Six webbing ends on each exoskeleton are held to its back plate, and this small piece does the holding: 600 a year.

The plate is 1.9 mm thick. The webbing lies behind it, 1.5 mm thick and either 25 or 38 mm wide. Both have two 4.5 mm holes, 12 mm apart across the webbing and centred on it. M4 × 8 button-head screws come through from the patient's side, where foam covers their heads. There is nothing behind for a spanner to hold.

A strap pulls with up to 300 N when the patient slumps. Straps are changed when they wear, so the joint must open and close many times, and the webbing must not be cut by what presses on it. Clothes and hands brush past.

With no access for a nut, the clamp has to carry the threads itself. It is a plain plate, laser-cut from 4.76 mm 6061 sheet and tapped twice with M4.

The thickness comes from the screws: 8 mm less 1.9 of plate and 1.5 of webbing leaves 4.6 mm, so they fill the thread. That is over six turns each, ample for 150 N a screw and for repeated use. But the tips end only 0.16 mm inside. The webbing gives more than that when it is pressed, and a screw may be 0.29 mm over length, so tips can stand out where hands brush past. Each head therefore needs a 0.8 mm M4 washer under it, which draws the tip in and still leaves 3.8 mm of thread, over five turns.

At 26 mm long it spans the whole 25 mm webbing and the middle of the 38 mm one. It is 16 mm wide, so it presses on a broad strip and not only round the holes.

Corners have a 3 mm radius, and the plates are tumbled after cutting, which takes off every edge that could saw through the webbing. Then they are anodised.

The part in CadQuery (millimetres):

```python
"""Strap clamp."""

import cadquery as cq

STRAP_CLAMP, CLAMP_SCREWS = (16, 26, 4.76), (-6, 6)  # every webbing ends under two screws and a plate

result = (
    cq.Workplane("XY")
    .box(*STRAP_CLAMP)
    .edges("|Z")
    .fillet(3)
    .faces(">Z")
    .workplane(origin=(0, 0, 0))
    .pushPoints([(0, y) for y in CLAMP_SCREWS])
    .hole(4)
)
```
